The cap closes the front of an actuator's guide tube, guides the push rod and keeps mud and water out (IP67 at rest). It takes no thrust, as the end stops are elsewhere, only side load from the rod.

x runs forward from the tube's end, (y, z) from the rod's axis.

- Tube: 57 x 49 mm, with a ridge 27.5 wide up to z 29; M5 threads at (±23, ±18.2), which lead inside; 1 mm gasket, to be squeezed to 0.8. Its inner rails leave 40.3 mm. Two slots for switches, 4.2 mm round at (±14, 25), run along its whole outside and let water up to the gasket.
- Rod bush: 40.08 mm outside, 17.5 long. It must stand 1.5 mm into the rails, to centre the cap.
- Rod seal, ahead of the bush: 38 mm outside, 5 long, with a wiping lip 32.4 mm wide that stands 2 mm farther forward.
- Rod: 29.95 mm. The dents that hold its front eye come back to x 29.

Make it for 30,000 actuators a year.

Bush and seal must share one axis, while the rest of the cap is only a closed box. So I cast it in zinc and bore just the two seats, both from the rear.

The bush's seat is 40 mm, a press fit of 0.08 mm, and 15.2 mm deep. That leaves 2.3 mm of bush standing out: 0.8 mm crosses the gasket's gap and 1.5 mm enters the rails. The seal sits in front of it in a 38 mm bore, 5.3 mm long. A 2 mm lip at the mouth keeps the seal from leaving forward, and the bush closes it in behind. Both bores have a 30° lead-in, so that pressing in cuts neither.

Lands 0.8 mm high round the screws set the gasket's squeeze. The screw heads sit in open corners 2.5 mm deep, with seats for O-rings under them, since the holes lead inside. Beside the hub the casting is cored out to even its walls. The cap ends 23.3 mm from the tube, so the rod's dents never reach the seal.

The part in FreeCAD (millimetres):

```python
"""Front cap.

Here x runs to the rear, against the brief's, and starts at the cap's gasket face, 0.8 mm ahead of the tube's end.
"""

import math
import FreeCAD as App
import Part
from FreeCAD import Vector

DRAFT = 1
SEAM = 0.8
LEAD_IN = 0.5  # at bores that take a seal or a bush
TUBE_W = 57
TUBE_H = 49
TUBE_R = 3
TUBE_WALL = 2.5
RIDGE_W = 27.5
RIDGE_Z = 29
SLOT_D, SLOT_Y, SLOT_Z = 4.2, 14, 25  # for 4 mm clip-in cylinder switches
PORT_Y = 23
PORT_Z = 18.2
PORT_R = 4.6
PORTS = [(y, z) for y in (-PORT_Y, PORT_Y) for z in (-PORT_Z, PORT_Z)]
LAND_R, LAND_Y, LAND_Z = 4.5, 25, 22  # round the screws at both ends of the tube
CAP_L, CAP_RECESS, CAP_LIP, CAP_MOUTH = 22.5, 2.5, 2, 32.4
SEAL_D = 38
ROD_BUSH_SEAT = 40
ROD_BUSH_L = 17.5
ROD_BUSH_PILOT = 1.5
ROD_BUSH_DEPTH = ROD_BUSH_L - ROD_BUSH_PILOT - SEAM


def tan(degrees):
    return math.tan(math.radians(degrees))


def rectangle(x, y, z, w, h, r):
    """A wire at station x, centred on y and z, with corners of radius r, or sharp ones if r is 0."""
    corners = [(1, 1), (-1, 1), (-1, -1), (1, -1)]
    if r == 0:
        points = [Vector(x, y + i * w / 2, z + j * h / 2) for i, j in corners]
        return Part.makePolygon(points + points[:1])
    arcs = []
    for n, (i, j) in enumerate(corners):
        angles = [math.radians(90 * n + a) for a in (0, 45, 90)]
        arcs.append([Vector(x, y + i * (w / 2 - r) + r * math.cos(a), z + j * (h / 2 - r) + r * math.sin(a)) for a in angles])
    edges = []
    for n, arc in enumerate(arcs):
        edges.append(Part.makeLine(arcs[n - 1][2], arc[0]))
        edges.append(Part.Arc(*arc).toShape())
    return Part.Wire(edges)


def block(x0, x1, y, z, w, h, r, draft):
    """A rectangular block from x0 to x1, of the given size at x0, that shrinks by the draft."""
    inset = abs(x1 - x0) * tan(draft)
    start = rectangle(x0, y, z, w, h, r)
    end = rectangle(x1, y, z, w - 2 * inset, h - 2 * inset, r - inset if r else 0)
    return Part.makeLoft([start, end], True, True)


def cone(x0, x1, y, z, r, draft=DRAFT):
    """A boss or core from x0 to x1, of radius r at x0, that grows by the draft."""
    return Part.makeCone(r, r + abs(x1 - x0) * tan(draft), abs(x1 - x0), Vector(x0, y, z), Vector(x1 - x0, 0, 0))


def bore(x0, x1, y, z, d):
    return Part.makeCylinder(d / 2, abs(x1 - x0), Vector(x0, y, z), Vector(x1 - x0, 0, 0))


def lead_in(x, d):
    """A 30 degree lead-in at the mouth of a bore, which lies at x and opens toward +x."""
    length = LEAD_IN / tan(30)
    return Part.makeCone(d / 2, d / 2 + LEAD_IN, length, Vector(x - length, 0, 0), Vector(1, 0, 0))


def head_seal_seat(x, way, y, z, d):
    """The recess for an O-ring under the head of a screw of diameter d, whose hole leads inside."""
    return cone(x - way * SEAM, x + way, y, z, d / 2 + 1.2, 3)


def lands(x, way):
    """Pads round the four screws, on which the tube sits metal to metal inside its gasket."""
    end = x + way * SEAM
    limits = block(x, end, 0, 0, 2 * LAND_Y, 2 * LAND_Z, 0, 3)
    return [cone(x, end, y, z, LAND_R, -3).cut(cone(x, end, y, z, 3, 3)).common(limits) for y, z in PORTS]


def cap_casting():
    cap = block(0, -CAP_L, 0, 0, TUBE_W, TUBE_H, TUBE_R, 0.8)
    cap = cap.fuse(block(0, -CAP_L, 0, RIDGE_Z / 2, RIDGE_W, RIDGE_Z, 0.8, 0.8)).removeSplitter()
    # open corners for the screw heads
    cap = cap.cut([block(CAP_RECESS - CAP_L, -CAP_L, i * (PORT_Y + 4), j * (PORT_Z + 4), 18.6, 18.6, 4, -5) for i in (-1, 1) for j in (-1, 1)])

    # cored beside the hub
    floor = CAP_RECESS + 2 - CAP_L
    ridge_h = RIDGE_Z - TUBE_WALL
    core = block(0, floor, 0, 0, TUBE_W - 2 * TUBE_WALL, TUBE_H - 2 * TUBE_WALL, 2, 1.5)
    core = core.fuse(block(0, floor, 0, ridge_h / 2, RIDGE_W - 2 * TUBE_WALL, ridge_h, 2, 1.5)).removeSplitter()
    core = core.cut(block(0, floor, 0, -TUBE_H / 2, 20, TUBE_H, 0, -1.5))
    core = core.cut([cone(0, -CAP_L, 0, 0, ROD_BUSH_SEAT / 2 + 2, 1)] + [cone(0, -CAP_L, y, z, PORT_R + 0.6, 1) for y, z in PORTS])
    core = core.cut([cone(0, -CAP_L, y, SLOT_Z, SLOT_D, 1) for y in (-SLOT_Y, SLOT_Y)])  # backs the gasket round the tube's slots
    cap = cap.cut(core)

    cap = cap.cut([cone(CAP_RECESS - CAP_L, 0, y, z, 2.65, 0.8) for y, z in PORTS])
    cap = cap.cut([head_seal_seat(CAP_RECESS - CAP_L, -1, y, z, 5) for y, z in PORTS])
    cap = cap.multiFuse(lands(0, 1)).removeSplitter()
    for x, d in ((CAP_LIP - CAP_L, SEAL_D), (-ROD_BUSH_DEPTH, ROD_BUSH_SEAT)):
        cap = cap.cut(cone(x, 0, 0, 0, d / 2 - 0.45, 0.6))
    return cap.cut(cone(-CAP_L, 0, 0, 0, CAP_MOUTH / 2, 2))


cap = cap_casting()
for mouth, floor, d in ((0, -ROD_BUSH_DEPTH, ROD_BUSH_SEAT), (-ROD_BUSH_DEPTH, CAP_LIP - CAP_L, SEAL_D)):
    cap = cap.cut(bore(mouth, floor, 0, 0, d)).cut(lead_in(mouth, d))

result = cap.removeSplitter()
Part.show(result)
```
